The battery box on a rover's left side needs a removable top that continues the deck around it. Datum: the box's front corner next to the middle deck; x rearward, y outward.

- Box: 127 long, 58.5 wide, with its outer rear corner at R38.
- M3 threads in the box at (103, 44), (118, 16), (6, 12) and (6, 45).
- A foam gasket in the rim stands 0.6 proud and must be pressed flush.
- Middle deck: edge at y 0. Front deck: edge at x −17. Both are 2 thick and lie at the height of the box's rim.
- The frame between the box and the front deck should be covered as well.
- A foam pad on the battery presses lightly from below.
- Outdoor use, 200 a year.

To lie level with its neighbours the cover is a flat plate, 2 thick, laser-cut from 6061 aluminium.

It starts at x −16.5, well ahead of the box, and so covers the frame up to 0.5 from the front deck. Along the middle deck it leaves 0.3. Outside and behind it follows the box, including the R38 corner.

Four 3.4 holes take the M3 screws. The front two are countersunk to 6.8. That sink is 1.7 deep, so it just fits in the plate and leaves 0.3 below. The longest run between screws is about 112; whether the plate holds the gasket flush there has to be tested.

CAD program (OpenSCAD, mm):

```openscad
// Battery cover, its underside on z = 0. The brief's datum lies at (33, -33); x points rearward, and outward is -y.

$fn = 96;
eps = 0.01;

CLEAR = 3.4;  // M3
COUNTERSINK = 6.8;  // ISO 10642 M3
TAIL_X = 160;
HALF = 91.5;
REAR_R = 38;
DECK_T = 2;
SHELF_X = 16;
TAIL_HALF = 33;
SIDE_GAP = 0.3;
COVER_SCREWS = [[136, 77], [151, 49]];
COVER_FLUSH = [[39, 45], [39, 78]];  // countersunk

// A rear side box seen from above.
module side_plan(front, inner, r = 3) {
    hull() {
        translate([front + r, inner + r]) circle(r);
        translate([TAIL_X - r, inner + r]) circle(r);
        translate([TAIL_X - REAR_R, HALF - REAR_R])
            intersection() {
                circle(REAR_R, $fn = 360);
                square(REAR_R + eps);
            }
        translate([front + r, HALF - r]) circle(r);
    }
}

module countersink() {
    depth = (COUNTERSINK - CLEAR) / 2;  // 90 degrees
    translate([0, 0, -depth])
        cylinder(h = depth + eps, r1 = CLEAR / 2, r2 = COUNTERSINK / 2 + eps);
}

mirror([0, 1, 0])
    difference() {
        linear_extrude(DECK_T)
            difference() {
                side_plan(SHELF_X + 0.5, TAIL_HALF + SIDE_GAP);
                for (p = concat(COVER_SCREWS, COVER_FLUSH))
                    translate(p) circle(d = CLEAR);
            }
        for (p = COVER_FLUSH)
            translate([p[0], p[1], DECK_T]) countersink();
    }
```
